Each fork of a driverless forklift hangs on the mast by an outer side member, which shares the fork's load equally with an inner rib. Positions are given from the carriage's front face and the floor, forks lowered. Roller stubs with 11.8 mm spigots sit 132 mm behind the face at heights of 155 and 560 mm, and each takes 12.2 kN fore and aft from the payload. The fork's top is at 85 mm and its nose begins 1,007 mm ahead. Its 6.4 mm sheet is welded along the member and, from 88 mm ahead, bends over it, which leaves room up to 70 mm. The fixed mast foot reaches to 72 mm behind the face and 87.9 mm up, and a fixed leg leaves 20 mm for the member's thickness. A 9.5 mm carriage plate forms the face up to 524 mm, and a 6.4 mm rim on top of it runs 42 mm back; a slot from the plate's lower edge up to 135 mm lets the member through. The pallet stops 30 mm ahead of the face, and the member's share is 3.43 kN, centred 600 mm further on. Quantity: 600 a year.

The heel is the critical place, so the plate turns the corner from mast to fork without a weld. One laser-cut S355 plate, 15.9 mm thick, reaches from the rollers to the nose and leaves 4 mm to the leg.

Where the pallet stops, the moment is 3.43 kN × 600 mm = 2.06 kN·m. The plate is 60 mm high there, 9,530 mm³, so the stress is 216 MPa. The inner corner has a 30 mm radius, the most that the pallet's stop allows. It still raises the stress locally, which a load test must cover.

Behind the face the lower edge steps up to 100 mm and clears the mast foot by 12 mm. The fork part starts 5 mm ahead of that foot and goes down to 25 mm.

A horn carries the upper roller above the carriage plate. Two 12 mm holes, drilled in a jig, locate the stubs.

The model, in CadQuery:

```python
"""Carriage cheek, drawn flat: x runs forward from a line 72 mm behind the carriage's front face, y runs up from the floor."""

import math
import cadquery as cq

T5 = 4.76
T10 = 9.53
T16 = 15.88
FORK_LOW = 85
FORK_H = 60
FORK_L = 1150
HEEL_X = 72
INNER_X = -60
INNER_LOW = 100
CARRIAGE_ROLLERS = (155, 560)
LOCATOR = (12, 5)  # hole for the spigot that locates a roller stub for welding, and the spigot's length
CARRIAGE_TOP = 530
PLATE_X = HEEL_X - T10
FORK_TIP = HEEL_X + FORK_L
TIP_HALF = 42
RIB_LOW = FORK_LOW - FORK_H
RIB_TOP = 70
HEEL_TOP = 135
HEEL_R, HEEL_END = 30, 160  # cheek and rib sweep round the heel and stand flush with the fork's top as far as the end
NOSE_LOW, NOSE_X, NOSE_ROOT = 44, FORK_TIP - 8, (1080, 74.5)


def outline(points):
    """Closed outline through (x, y) points, ready to extrude."""
    return cq.Workplane("XY").polyline([p[:2] for p in points]).close()


def round_corners(body, points):
    """A third number rounds that corner."""
    for x, y, r in (p for p in points if len(p) > 2):
        corner = cq.selectors.NearestToPointSelector((x, y, T16 / 2))
        body = body.edges("|Z").edges(corner).fillet(r)
    return body


NOSE_SLOPE = math.atan2(NOSE_ROOT[1] - (TIP_HALF - 6), NOSE_X - NOSE_ROOT[0])
RIB_END = NOSE_ROOT[0] - T5 * math.sin(NOSE_SLOPE)  # the nose is welded to the ends of cheek and rib, so that no section is left to the top sheet alone
RIB_TOE = [(5, RIB_LOW, 6), (860, RIB_LOW), (RIB_END, NOSE_LOW), (RIB_END, RIB_TOP), (HEEL_END, RIB_TOP), (HEEL_END, FORK_LOW), (HEEL_X, FORK_LOW, HEEL_R), (HEEL_X, HEEL_TOP), (PLATE_X, HEEL_TOP)]

top, horn = CARRIAGE_TOP - 14, CARRIAGE_ROLLERS[1] + 32
points = [
    *RIB_TOE,
    (PLATE_X, top),
    (INNER_X + 50, top, 12),
    (INNER_X + 38, horn, 25),
    (INNER_X - 38, horn, 25),
    (INNER_X - 38, INNER_LOW, 25),
    (5, INNER_LOW, 16),
]
cheek = (
    outline(points)
    .pushPoints([(INNER_X, z) for z in CARRIAGE_ROLLERS])
    .circle(LOCATOR[0] / 2)
    .extrude(T16)
)

result = round_corners(cheek, points)
```
